A pool robot's rollers stop short of its sides. Each roller shaft therefore carries a small brush at its outer end that scrubs the strip along the wall. We need 12,000 a year.

Measured outward from the face the brush sits against, which is 16 across:
- the shaft, 12 across with flats 9 apart, ends at 18 and has an M5 thread in its end;
- a washer, 15 across, is screwed hard onto the shaft's end, and the steel screw's head ends at 22.9;
- a moulding stub may stand slightly proud of the seating face;
- the arm's housing lies 1.5 behind that face, and about 1 behind it at the brush's rim.

The axis is 42.5 above the floor and turns at about 77 rpm. A jam can bring 2.2 N m. The brush rubs on tiled walls, so it must not scratch, and it is changed with one screwdriver.

The brush touches walls as well as floor, so all of it is soft: one TPE moulding, with no hard core to scratch tiles.

- **Fins:** 24 of them reach radius 42.5, just to the floor. They keep nearly that radius for 14 mm of width, then curve in toward the front, which stands 25 from the seating face. They are 1.8 thick at the back and thin to about 1.2, so they bend easily.
- **Hub:** a hollow dome, 58 across at its base, with a core round the shaft.
- **Fixing:** the bore fits the shaft's flats and ends level with the shaft. The washer therefore tightens on steel and only traps the brush, so soft plastic cannot loosen the screw.
- **Back:** a pocket 1 deep clears the moulding stub.

The weak spot is the soft bore: a full 2.2 N m jam will probably turn it on the flats. That spares the gears but spoils the brush; it is to be tested. The steel screw's head is the one hard thing near the wall, and it ends only 2 behind the fins' front: whether a hard push sideways bends the fins that far and lets it scratch is to be tested too.

The model, in CadQuery:

```python
"""Side brush. Its axis is z, which points outward; the face it sits against lies at z = 272."""

import math
import cadquery as cq

DRAFT = 1.0
DEEP_DRAFT = 0.6
SKIN = 3.0
GATE_RELIEF = 1  # the depth of a pocket that takes the stub of a neighbour's gate
AXLE_D = 12
BRUSH_R = 42.5
SHAFT_FLATS = 9
SHAFT_END = 290
BRUSH_IN = 272
BRUSH_OUT = 299
BRUSH_HUB_R = 29
BRUSH_FINS = 24
BRUSH_SEAT = SHAFT_END  # the washer bears on the shaft, not on the soft brush


def slope(degrees):
    return math.tan(math.radians(degrees))


def turned(profile):
    """The profile (radius, height) revolved about z."""
    return cq.Workplane("XZ").polyline(profile).close().revolve(360, (0, 0, 0), (0, 1, 0))


def brush_dome(depth=0.0):
    return (
        cq.Workplane("XZ")
        .moveTo(BRUSH_HUB_R - depth, BRUSH_IN)
        .threePointArc((BRUSH_HUB_R - 6 - depth * 0.8, BRUSH_IN + 12 - depth * 0.6), (9, BRUSH_SEAT - depth))
        .lineTo(0, BRUSH_SEAT - depth)
        .lineTo(0, BRUSH_IN)
        .close()
        .revolve(360, (0, 0, 0), (0, 1, 0))
    )


seating_face = cq.Workplane("XY", origin=(0, 0, BRUSH_IN))
height = BRUSH_SEAT - BRUSH_IN

fin = (
    cq.Workplane("XZ")
    .moveTo(11, BRUSH_OUT - 3)
    .lineTo(10.5, BRUSH_IN)
    .lineTo(BRUSH_R, BRUSH_IN)
    .lineTo(BRUSH_R - 0.4, BRUSH_IN + 14)
    .threePointArc((27, BRUSH_OUT - 3), (11, BRUSH_OUT - 3))
    .close()
    .extrude(2, both=True)
    .intersect(seating_face.center(30, 0).rect(60, 1.8).extrude(BRUSH_OUT + 1 - BRUSH_IN, taper=0.7))
    .cut(brush_dome(SKIN / 2))
)

boss = brush_dome()
for r, top in ((15, BRUSH_SEAT + 2), (21, BRUSH_SEAT - 1)):
    boss = boss.union(turned([(r - 0.8, BRUSH_IN + 2), (r + 0.8, BRUSH_IN + 2), (r + 0.5, top), (r - 0.5, top)]))

hub = turned([(0, BRUSH_IN), (9, BRUSH_IN), (9 + height * slope(DRAFT), BRUSH_SEAT), (0, BRUSH_SEAT)])
boss = boss.cut(brush_dome(SKIN).cut(hub))

# the shaft's hole has its size at the outer end and widens toward the seating face
axle_r = (AXLE_D + 0.02) / 2
widening = height * slope(DEEP_DRAFT)
shaft_hole = turned([(0, BRUSH_IN), (axle_r + widening, BRUSH_IN), (axle_r, BRUSH_SEAT), (0, BRUSH_SEAT)]).intersect(
    seating_face.rect(4 * axle_r, SHAFT_FLATS + 0.02 + 2 * widening).extrude(height, taper=DEEP_DRAFT)
)
boss = boss.cut(shaft_hole)
boss = boss.cut(seating_face.rect(20, 4).extrude(GATE_RELIEF, taper=10))  # over the moulding stub on the seating face

fins = cq.Compound.makeCompound(
    [fin.val().rotate(cq.Vector(0, 0, 0), cq.Vector(0, 0, 1), 360 * k / BRUSH_FINS) for k in range(BRUSH_FINS)]
)
brush = boss.union(cq.Workplane(obj=fins))

result = brush
```
